Each driven wheel of a 440 kg concrete screed needs an axle that carries the wheel and takes its torque, 160 a year. Positions are measured outward from the axle box's side.

Two 30206 taper bearings, bore 30 mm, sit at -9 to 8 and 48 to 65 mm. A KMK 6 nut, M30 x 1.5, clamps them from the inside. A 40 mm seal runs at 72 to 79. The gearmotor's hollow output, bore 28 mm with an 8 mm keyway, reaches from -21 to -126 and must be held on. A 12 mm steel wheel flange, bored 35.3 mm, is welded on at 138, and the 6 mm wheel disc centres outside it.

The wheel's middle is at 158 mm and may carry 2.7 kN. Torque is 300 N m, with peaks of 600, in abrasive grout.

Torque passes through the thin inner end, so strength there picks the steel. Counting only the 24 mm core under the keyway, 600 N m gives 221 MPa in shear. I use 42CrMo4, bought quenched and tempered, and turn it between chuck and centre.

Diameters step down inward from the 40 mm seal land: 30 mm for the bearings, then 28 mm for the drive. The outer bearing stops against a 38 mm shoulder. At its middle the wheel bends the shaft with 2.7 kN × 101 mm = 273 N m, or 103 MPa.

The keyway takes an 80 mm key. Its 72 mm of straight flank stands 3 mm proud and sees about 200 MPa at the peak. A circlip groove beyond it holds the gearmotor on.

Outside the land a 35 mm spigot locates the flange against a shoulder and runs on to centre the disc. The shaft is preheated for that weld, as this steel would otherwise crack.

CAD program (OpenSCAD, mm):

```openscad
// Hub shaft.

$fn = 96;
eps = 0.01;

CIRCLIP = [26.6, 1.5];  // DIN 471 for a 28 shaft: groove, thickness
DISC_T = 6;
HUB_FLANGE_T = 12;
HUB_SPIGOT = 35;  // the flange is welded on it against a shoulder, and faced afterwards; it centres the disc
TAPER_BORE = 30;
TAPER_W = 17.25;
OUTER_CUP = 48;
SHAFT_D = 40;
SHAFT_DRIVE_D = 28;
SHAFT_DRIVE_END = -132;
HUB_FLANGE_AT = 138;
HUB_THREAD = [-21, -11];  // M30 x 1.5
HUB_KEY = [80, 8];  // DIN 6885 key: length, width
HUB_KEY_AT = -74;
HUB_KEY_DEPTH = 4;
GEARMOTOR_SLEEVE_END = -126;

seat = TAPER_BORE / 2;
drive = SHAFT_DRIVE_D / 2 - 0.01;
land = SHAFT_D / 2;
spigot = HUB_SPIGOT / 2;
end = HUB_FLANGE_AT + HUB_FLANGE_T + DISC_T + 2;
start = HUB_THREAD[0];
run_out = HUB_THREAD[1];
shoulder = OUTER_CUP + TAPER_W;
relief = 13.8;
groove = CIRCLIP[0] / 2;
ring = GEARMOTOR_SLEEVE_END - CIRCLIP[1] - 0.2;

// A closed DIN 6885 keyway, cut along z into the shaft's crown at +x.
module keyway(crown, at, key, depth) {
    translate([crown - depth, 0, at])
        rotate([0, 90, 0])
            linear_extrude(depth + eps)
                hull()
                    for (side = [-1, 1])
                        translate([side * (key[0] - key[1]) / 2, 0])
                            circle(d = key[1]);
}

difference() {
    rotate_extrude()
        polygon([
            [0, SHAFT_DRIVE_END],
            [drive - 1, SHAFT_DRIVE_END],
            [drive, SHAFT_DRIVE_END + 1],
            [drive, ring],
            [groove, ring],
            [groove, GEARMOTOR_SLEEVE_END - 0.1],
            [drive, GEARMOTOR_SLEEVE_END - 0.1],
            [drive, start],
            [seat, start + 1],
            [seat, run_out],
            [relief, run_out],
            [relief, run_out + 3],
            [seat, run_out + 3],
            [seat, shoulder],
            [land - 1, shoulder],  // the 30206 abuts on 38
            [land, shoulder + 3],
            [land, HUB_FLANGE_AT],
            [spigot, HUB_FLANGE_AT],
            [spigot, end - 1],
            [spigot - 1, end],
            [0, end]
        ]);
    keyway(drive, HUB_KEY_AT, HUB_KEY, HUB_KEY_DEPTH);
}
```
